Inside a linear actuator a ball screw runs in a thrust bearing of 30 mm outside diameter, and this part must both hold the bearing's outer ring and end the inward stroke. Taking the bearing's front face as datum, the outer ring may be touched only between 25 and 30 mm diameter; a guide tube, 26.5 mm bore and 30.4 mm outside, screws up to 3 mm from that face inside a 30.9 mm bore and does the clamping; at that face the bore steps down to the bearing's seat, 30 mm across and 14 mm deep, the bearing's own nominal width; the screw's turning collar is 15 mm in diameter; and the nut's rubber buffer, 26 mm across, stands at 7.6 mm when the working range ends and must be caught within the next millimetre. The brake can put 2.6 kN through the bearing, the motor can drive the nut home with 1.1 kN, and the yearly need is 120.

Two jobs at two diameters make a flanged sleeve. The flange is 3 mm thick and 29.5 mm across, and lies between outer ring and guide tube. A recess of 25 mm, 1 mm deep, keeps it off the rest of the bearing. On 193 mm² of the ring the brake's 2.6 kN press with 13.5 MPa.

The flange is narrower than the seat, so that it surely clamps the ring. A bearing of this size may be up to 0.12 mm narrower than its nominal 14 mm, and a flange as wide as the guide tube, 0.4 mm wider than the seat, would then land on the step round it and leave the ring that much play. At 29.5 mm the flange follows the ring into the seat.

The sleeve is 26.2 mm in diameter, so it slips into the guide tube, and ends 7 mm from the bearing. The buffer therefore touches 0.6 mm past the working range, or 0.72 mm with the narrowest bearing. Its end face of about 290 mm² takes the motor's 1.1 kN at 3.8 MPa, wide enough for rubber to bear on.

A 17 mm bore clears the turning collar by 1 mm all round. With stresses this low, aluminium 6061 turned from bar will do: sleeve and bore first, then flange face and recess from the other side.

CAD program (CadQuery, mm):

```python
"""Ankle nut stop. The bearing's front face lies at z = 160 (THRUST_END), and z runs from it toward the nut."""

import cadquery as cq

GUIDE_BORE = 26.5
THRUST_AT, THRUST = 146, (10, 30, 14)  # double-row angular contact bearing 3200
NUT_STOP, STOP_FLANGE = {"ankle": 167, "knee": 184}, 3  # z of the sleeve's end, where the nut's buffer meets it; thickness of the flange

THRUST_END = THRUST_AT + THRUST[2]
GUIDE_FROM = THRUST_END + STOP_FLANGE
STOP_BORE, STOP_RECESS = 17, 25


def nut_stop(end):
    """Its flange follows the thrust bearing's outer ring into the seat; its sleeve ends the stroke."""
    sleeve = (
        cq.Workplane("XY", origin=(0, 0, GUIDE_FROM))
        .circle((GUIDE_BORE - 0.3) / 2)
        .extrude(end - GUIDE_FROM)
        .faces(">Z")
        .edges()
        .chamfer(0.3)
    )
    flange = cq.Workplane("XY", origin=(0, 0, THRUST_END)).circle((THRUST[1] - 0.5) / 2).extrude(STOP_FLANGE)
    bore = cq.Workplane("XY", origin=(0, 0, THRUST_END)).circle(STOP_BORE / 2).extrude(end - THRUST_END)
    recess = cq.Workplane("XY", origin=(0, 0, THRUST_END)).circle(STOP_RECESS / 2).extrude(1)
    return flange.union(sleeve).cut(bore).cut(recess)


result = nut_stop(NUT_STOP["ankle"])
```
